A relief flap lets water into a pool cleaner's suction line when the vacuum gets too high. In its hardest setting it should start to open at roughly 0.24 bar. Take the hinge as datum, with +x toward the spring and +z out of the port.

The hinge is a 3 mm pin in a trough 7.4 mm wide. On the −x side is the opening to close: 21.5 mm long from the hinge and 28.6 mm wide, with its rim's inner face at z = 1.25. The room inside the rim is 33 mm wide and 28.5 mm long. On the +x side a sill at z = −1.25 must be covered out to x = 6.5; there is 41 mm of width there.

An 8 mm spring of 0.8 mm wire hooks on at x = 22.5, about 1.6 mm below the hinge's level. It pulls toward −z with 7.9 N when shut and 14 N when open. It hangs between two rails 10 mm apart, which reach out to x = 27 and up to z = −1.75. Opening must stop near 31 degrees. The trough's front edges, at x = −3.8 and z = 3.6, can serve for that.

50,000 a year, in sun and chlorinated water.

The flap is a rocker: vacuum pulls the blade in, and the spring holds the tail down. The blade is 23.5 mm long and 32.6 mm wide, so it laps the rim by 2 mm. The spring's 7.9 N at 22.5 mm is 178 N mm. Against a blade moment of about 7,500 mm³, that opens at 0.24 bar.

I mould it in ASA, parted in its middle plane, with two pins that meet in the hinge's bore. The plate is 2.5 mm thick. The tail widens to 38 mm and covers the sill. With the flap open, 14 N bends the tail beside the knuckle to about 8 MPa (14 × 19.3 ÷ 34), which is low enough for a spring that never rests.

The knuckle is 6.8 mm across with a 3.3 mm hole, free on the pin. A rib on it, which reaches 6.5 mm from the hinge's axis, meets the trough's edges at 30.7 degrees. Under the tail hangs an eye with a 2 mm bar for the spring's hook.

CAD program (CadQuery, mm):

```python
"""Regulator flap. Opens inward when the vacuum is too high, until its rib meets the port's rim; the spring is hooked in its tail. Its hinge is the y axis."""

import math

import cadquery as cq

WALL = 2.5
DRAFT = 1
PIN_D = 3
HINGE_HOLE_D = PIN_D + 0.3
PORT_HALF = 16.5
FLAP_PIVOT = (31.5, 1.5)
FLAP_KNUCKLE_R = 3.4
FLAP_TIP_U = 8
FLAP_PLAY = 0.2
STOP_RIB = (3, 6.5)  # thickness, height
SPRING_U = 54
RAIL_U = 58.5
EYE_WIDTH = 4.6
EYE_BAR = 2
EYE_HOLE = 2.2
EYE_SEAT = 2.3


def eye_window():
    """The window in the flap's tail, across which the spring's eye hangs."""
    x = SPRING_U - FLAP_PIVOT[0]
    length, height = 1.5 * EYE_WIDTH, 2 * WALL
    growth = 2 * height * math.tan(math.radians(DRAFT))
    return (
        cq.Workplane("XY", origin=(x - EYE_WIDTH / 4, 0, -EYE_SEAT))
        .rect(length, EYE_HOLE)
        .workplane(offset=height)
        .rect(length + growth, EYE_HOLE + growth)
        .loft(ruled=True)
    )


edge, eye, tail = (u - FLAP_PIVOT[0] for u in (FLAP_TIP_U, SPRING_U, RAIL_U + 1))
half, wide, shoulder = PORT_HALF - FLAP_PLAY, PORT_HALF + WALL, FLAP_KNUCKLE_R + 2

blade = (
    cq.Workplane("XY")
    .box(shoulder - edge, 2 * half, WALL)
    .edges("|Z and <X")
    .fillet(0.5)
    .translate(((edge + shoulder) / 2, 0, 0))
)
tail_plate = (
    cq.Workplane("XY")
    .box(tail - shoulder, 2 * wide, WALL)
    .edges("|Z and <X")
    .fillet(0.5)
    .edges("|Z and >X")
    .fillet(1.5)
    .translate(((shoulder + tail) / 2, 0, 0))
)
knuckle = cq.Workplane("XZ").circle(FLAP_KNUCKLE_R).extrude(half, both=True)
stop_rib = cq.Workplane("XY").rect(STOP_RIB[0], 2 * half).extrude(STOP_RIB[1], taper=DRAFT)
eye_bar = (
    cq.Workplane("XY")
    .center(eye, 0)
    .rect(EYE_BAR, EYE_WIDTH)
    .extrude(EYE_SEAT + EYE_BAR, taper=DRAFT)
    .mirror("XY")
)
hinge_hole = cq.Workplane("XZ").circle(HINGE_HOLE_D / 2).extrude(half, both=True)

flap = (
    blade.union(tail_plate)
    .union(knuckle)
    .union(stop_rib)
    .union(eye_bar)
    .cut(eye_window())
    .cut(hinge_hole)
)

result = flap
```
